- Upright side wall of a driverless truck's drive bay. It passes the drive wheel's load to the bulkhead. 400 a year, indoors.
- Datum: the floor, below the bulkhead's front face; distances run forward.
- Stands on the deck at 172 high, against the bulkhead from there up, and under a cap at 760 that reaches 85 forward.
- A ledge is welded to its inner face, 121 to 289 forward, underside 457 high, 12 thick. It brings 3.4 kN upward.
- Behind the bulkhead, in line with this wall, a 10 mm gusset is welded on from 245 to 310 high. It brings half the lift cylinder's thrust, at most 13.1 kN downward, 59 behind the datum.
- An electrical panel lies against it 219 forward, from 498 to 715 high, with M5 screws at 506.5 and 706.5.
- Leads cross from bay to bay behind the panel, between 500 and 680 high.
- A 16 mm linkage pin, 111.6 forward and 243.1 high, must be driven outward from this wall's inner side.
- Cable clip: M6, 203 forward, 538 high.
- In front of the cap, the cover's roof comes down to 740.

One flat plate can meet all these neighbours, so I laser-cut it from S235 and weld it in. The outline follows its jobs. The lower part runs 309 forward, past the ledge's end. Above 479 the front edge steps back to 219, and that edge is the panel's seat.

The load doesn't set the thickness: at the weakest upright section between ledge and bulkhead about 229 mm of height is left, and 3.4 kN over 229 x 10 mm is 1.5 MPa of shear. The gusset brings more. If only the 65 mm of rear edge in line with it took the 13.1 kN, that would be 20 MPa of shear and, with 59 mm of lever, 110 MPa of bending, still under half of the steel's 235 MPa. The panel's screws set the thickness. They enter the edge, and 10 mm leaves 2.5 mm beside each M5 thread.

A window of 130 x 190 with 20 mm corners lets the leads through. A second one, 180 x 100, lies lower down. A 24 mm hole admits a drift to the linkage pin. The M5 and M6 threads are cut after welding, and masked for the powder coat.

CAD program (FreeCAD, mm):

```python
"""Tower, drawn flat: X runs rearward, with the bulkhead's front face at -111; Y is the height above the floor, Z the thickness."""

import math
import FreeCAD as App
import Part
from FreeCAD import Vector


def sin(angle):
    return math.sin(math.radians(angle))


def cos(angle):
    return math.cos(math.radians(angle))


def tan(angle):
    return math.tan(math.radians(angle))


def polar(radius, angle, centre=(0, 0)):
    return centre[0] + radius * cos(angle), centre[1] + radius * sin(angle)


def four(x, y, centre=(0, 0)):
    return [(centre[0] + i * x, centre[1] + j * y) for i in (1, -1) for j in (1, -1)]


PITCH = {3: 0.5, 4: 0.7, 5: 0.8, 6: 1, 8: 1.25, 10: 1.5, 12: 1.75}
DECK_TOP = 172
WALL_Y, WALL_T, WALL_TOP, CAP_T, CAP_FRONT = -105, 6, 772, 12, -196
WALL_FACE = WALL_Y - WALL_T
TOWER_X, TOWER_T, TOWER_FRONT, TOWER_TOP = 170, 10, -420, 715
TOWER_WINDOW = (-235, 590, 130, 190, 20)
DRIVE_PLATE_Z = 437
DRIVE_PLATE_T = 20
DRIVE_TOP = DRIVE_PLATE_Z + DRIVE_PLATE_T
LEDGE_T = 12
CLIP_SCREW = (-314, 538)
LIFT_Y = -52
CRANK_AT = (LIFT_Y, 100)
LEVER = polar(175, 163)
LEVER_TIP = (CRANK_AT[0] + LEVER[0], CRANK_AT[1] + LEVER[1])
LINK_L = 92
LINK_ANGLE = 92
ANCHOR = polar(LINK_L, LINK_ANGLE, LEVER_TIP)
PANEL_Y = -330
PANEL_Z = 498
PANEL_SCREWS = four(TOWER_X + TOWER_T / 2, 100, (0, (PANEL_Z + TOWER_TOP) / 2))
LEFT = Vector(-1, 0, 0)


def outline(*corners):
    """A plate with the outline of a polygon of (x, y) or (x, y, radius)."""
    points = [Vector(c[0], c[1], 0) for c in corners]
    plate = Part.Face(Part.makePolygon(points + points[:1])).extrude(Vector(0, 0, TOWER_T))
    for x, y, radius in (c for c in corners if len(c) == 3):
        middle = Vector(x, y, TOWER_T / 2)
        plate = plate.makeFillet(radius, [e for e in plate.Edges if e.CenterOfMass.distanceToPoint(middle) < 0.01])
    return plate


def hole(d, point):
    return Part.makeCylinder(d / 2, TOWER_T, Vector(point[0], point[1], 0))


def window(x, y, width, height, radius):
    box = Part.makeBox(width, height, TOWER_T, Vector(x - width / 2, y - height / 2, 0))
    return box.makeFillet(radius, [e for e in box.Edges if e.BoundBox.ZLength > TOWER_T / 2])


def bore(d, depth, place, axis):
    """A flat-bottomed hole below the place, whose axis points out of the material."""
    return Part.makeCylinder(d / 2, depth, place, axis * -1)


def drill_point(d):
    return d / 2 / tan(59)


def drilled(d, depth, place, axis):
    point = Part.makeCone(d / 2, 0, drill_point(d), place - axis * depth, axis * -1)
    return bore(d, depth, place, axis).fuse(point)


def tapped(d, depth, place, axis):
    """A blind thread, drilled three pitches deeper."""
    pitch = PITCH[d]
    drill = drilled(round((d - pitch) * 10 + 0.01) / 10, depth + 3 * pitch, place, axis)
    return drill.fuse(bore(d, depth, place, axis))


nose = DRIVE_TOP + LEDGE_T + 10
part = outline((TOWER_FRONT, DECK_TOP), (WALL_FACE, DECK_TOP), (WALL_FACE, WALL_TOP - CAP_T), (CAP_FRONT + 8, WALL_TOP - CAP_T),
               (CAP_FRONT - 20, TOWER_TOP, 10), (PANEL_Y, TOWER_TOP), (PANEL_Y, nose), (TOWER_FRONT, nose, 12))
part = part.cut(window(*TOWER_WINDOW))
part = part.cut(window(-280, 360, 180, 100, 20))
part = part.cut(hole(24, ANCHOR))  # lets a drift reach the link's pin
part = part.cut(hole(6, CLIP_SCREW))
for x, z in PANEL_SCREWS:
    if x > 0:
        part = part.cut(tapped(5, 12, Vector(PANEL_Y, z, TOWER_T / 2), LEFT))

result = part.removeSplitter()
Part.show(result)
```
